- Needed: 12 a year.
- Job: turns with a robot's front axle and gives the hull's floating brake caliper something to grip, so that the axle can be locked at any point of its ±15° swing.
- Datum: the pivot's axis; y up.
- Pivot shaft: hexagon, 41 mm across flats, corners to the sides. A shoulder lies on one side; a locknut 58 mm across clamps from the other.
- Pivot bush: its bronze flange, 68 mm across, lies 0.1 mm from the sector's face at the shoulder. The sector runs against it and keeps the axle from being pulled out of the hull.
- Caliper: a 36 mm round pad centred at y = 110. The open gap is 12.5 mm, of which the pad's stroke is 0.4. The caliper's bridge crosses at y = 133.
- Load: clamped with 15 kN, it must hold 1,150 N m before it slips.
- Inside the hull, dry; no grease may reach the pad.

Only a sector is needed, not a disc. At 15° of swing the pad's centre still lies 32 mm inside the straight edge, so its 18 mm radius is fully backed. The rim at 130 mm covers the pad's outer edge at 128 and clears the bridge by 3.

Twelve millimetres fill the caliper's gap and leave the 0.4 mm stroke and a little play. The profile is cut by laser from 15 mm 42CrMo4 plate, and both faces are milled and ground to 12 mm, 0.05 either way: plate rolled to 12 mm may be more than 0.5 mm too thick and not enter the gap. The hexagon is broached from a 40.5 mm hole, and the piece is blackened. Blackening leaves oil, which can lower the friction from 0.35 to about 0.1 and the hold to 330 N m, so both faces are wiped with brake cleaner before the sector is fitted.

The hexagon decides the steel. If each flat bears on half its length with triangular pressure, 1,150 N m give about 340 MPa, too much for mild steel. The arm itself is easy: 10.5 kN at the pad bend it to about 67 MPa just above the hexagon. A 44 mm hole saves 0.14 kg and ends 7 mm below the pad.

The part in CadQuery (millimetres):

```python
"""Lock sector."""

import math
import cadquery as cq


def polar(radius, angle):
    return (radius * math.cos(math.radians(angle)), radius * math.sin(math.radians(angle)))


LOCK_RIM = 130
LOCK_SECTOR = 12
LOCK_HEX = 41


def make_lock_sector():
    """The caliper grips it at any angle of the axle; y is up."""
    hub = 36
    reach = LOCK_RIM + 20
    tangent = 63 - math.degrees(math.acos(hub / reach))
    return (
        cq.Workplane("XY")
        .moveTo(*polar(hub, tangent))
        .lineTo(*polar(reach, 63))
        .lineTo(*polar(reach, 117))
        .lineTo(*polar(hub, 180 - tangent))
        .threePointArc((0, -hub), polar(hub, tangent))
        .close()
        .extrude(LOCK_SECTOR)
        .intersect(cq.Workplane("XY").circle(LOCK_RIM).extrude(LOCK_SECTOR))
        .cut(cq.Workplane("XY").center(0, 63).circle(44 / 2).extrude(LOCK_SECTOR))
        # With a corner on the x axis.
        .cut(cq.Workplane("XY").polygon(6, 2 * LOCK_HEX / math.sqrt(3)).extrude(LOCK_SECTOR))
    )


result = make_lock_sector()
```
